This spindle links a stepper motor to an insulating shaft and moves a nut that marks the end of travel. Torque is 0.91 N m at stall, and it turns 4.75 turns each way.

Positions are along the axis from the mount's far face toward the motor, which bolts on at 100 mm:
- plastic shaft, 8 mm, ending at 19, with a 3 mm cross-hole at 13
- nut, M20 x 2.5, 12 mm long, centred at 45 in mid-travel. It cannot turn. A 4 mm pin through it, 20 mm long and 15 mm off the axis, meets a dog at each end of travel and overlaps it by 1.5 mm; in mid-travel the pin is a quarter turn clockwise from the motor's flat, as seen from the motor
- two stop dogs, 8 mm thick, bore 17, centred at 20.6 and 69.4. Each has a dog-point screw, point 2.5 x 2 mm, and must sit at a set angle: 336.4° and 203.6° round from the motor's flat, counter-clockwise as seen from the motor
- motor shaft, 6.35 mm, tip at 79, flat from 79 to 94

A bearing's flange ends at 5. Greased yearly. Two per box, 600 a year.

One turned piece can do all four jobs. 303 stainless machines freely and does not rust when the grease runs thin.

The nut moves 4.75 × 2.5 = 11.9 mm each way, so its ends sweep from 27.1 to 62.9 mm. The thread runs from 25 to 65 with 1.55 mm chamfers, which keeps the nut fully engaged at both ends. Either side the screw drops to 16.9 mm, just under the thread's root: the thread runs out freely and the dogs slide on from the ends.

Shallow holes, 2.6 mm wide and 2.5 deep, take the dogs' screw points. They fix each dog's place and angle, so nobody has to time them at assembly, provided that the thread is timed too. With the thread's start left open, the nut can sit up to 1.25 mm off its place. A full turn before it bites, a dog comes to the pin with 2.5 − 1.5 = 1 mm between them, and the nut closes in by 0.33 mm in the 47° that the dog takes to pass: beyond 0.67 mm the two meet a turn early. So the drawing calls for a thread groove centred at 45 mm, a quarter turn clockwise from the set screw as seen from the motor, within 10° either way. A lathe with driven tools cuts the thread and drills the holes from the same spindle zero. The nut's designer is asked for a thread ridge at half the nut's thickness on the pin's side, as closely; it can then go on either way round. Together the two put the nut at most 0.14 mm off, which leaves 0.53 mm for the pin's length and the thread's play.

The nose, at 8 mm, has an 8 mm socket 12 mm deep, cross-drilled 3 mm for a pin. The tail, at 94 mm, has a 6.35 mm bore 17 mm deep and one M4 thread at 86 for a set screw on the motor's flat.

The part in build123d (millimetres):

```python
"""Lead screw."""

import math
from build123d import *

WALL = 2.5
BEND = 2 * WALL
PITCH = {2.5: 0.45, 3: 0.5, 4: 0.7, 5: 0.8, 6: 1, 20: 2.5}
MOTOR_SHAFT = 6.35
LEAD_D, NECK_D, CAP_TURNS = 20, 16.9, 10
SWING = 180 * CAP_TURNS - 90  # degrees each way: the shaft drives a capacitor of 10 turns, and the dogs stop it a quarter turn before each end
NOSE_Z, THREAD_FROM, THREAD_TO, TAIL_Z = 8, 25, 65, 94
SOCKET_L = 12
MOTOR_BORE_L = 17
CROSS_PIN_Z = 13
SET_SCREW_Z = 86
NUT_Z = 45
STOP_R, STOP_D, STOP_L, STOP_BITE = 15, 4, 20, 1.5  # one turn before it bites, the dog passes the pin's end
DOG_T = 8
DOG_W = 8
POINT_D = 2.5
POINT_L = 2
SHAFT_D = 8
CROSS_PIN_D = 3
STROKE = SWING * PITCH[LEAD_D] / 360  # of the nut, each way
DOG_AWAY, DOG_TURN = STROKE + (STOP_L + DOG_T) / 2 - STOP_BITE, SWING + math.degrees(math.asin((DOG_W + STOP_D) / 2 / STOP_R))
POINT_HOLE, POINT_DEPTH = POINT_D + 0.1, POINT_L + 0.5
XP = (1, 0, 0)
ZP = (0, 0, 1)
UP = (Align.CENTER, Align.CENTER, Align.MIN)
CUT = Mode.SUBTRACT
SOUTH = 270


def frame(point, way):
    """A place whose z points along way; its y points up where it can."""
    return Plane(point, XP if way[2] else Vector(ZP).cross(Vector(way)), way).location


DOGS = [Pos(0, 0, NUT_Z + side * DOG_AWAY) * Rot(0, 0, SOUTH + side * DOG_TURN) for side in (-1, 1)]
DOG_SEATS = [dog * frame((NECK_D / 2, 0, 0), XP) for dog in DOGS]


def rod(d, z0, z1, at=((0, 0),), mode=Mode.ADD):
    with Locations(*[(x, y, z0) for x, y in at]):
        Cylinder(d / 2, z1 - z0, align=UP, mode=mode)


def on(piece, places):
    """Places, as seen from a piece that stands at piece."""
    return Locations(*[piece.inverse() * p for p in places])


def holes(piece, places, d, depth=BEND):
    with on(piece, places):
        Hole(d / 2, depth)


with BuildPart() as p:
    rod(LEAD_D, THREAD_FROM, THREAD_TO)  # timed: a thread groove is centred at NUT_Z on the SOUTH side, within 10 degrees
    chamfer(p.edges().filter_by(GeomType.CIRCLE), (LEAD_D - NECK_D) / 2)
    rod(NECK_D, NOSE_Z, TAIL_Z)
    rod(SHAFT_D, NOSE_Z, NOSE_Z + SOCKET_L, mode=CUT)
    rod(MOTOR_SHAFT, TAIL_Z - MOTOR_BORE_L, TAIL_Z, mode=CUT)
    with Locations(frame((0, 0, SET_SCREW_Z), XP)):
        rod(4, 0, NECK_D, mode=CUT)
    holes(Pos(), [frame((0, 0, CROSS_PIN_Z), XP)], CROSS_PIN_D, NECK_D)
    holes(Pos(), DOG_SEATS, POINT_HOLE, POINT_DEPTH)  # time the dogs

result = p.part
```
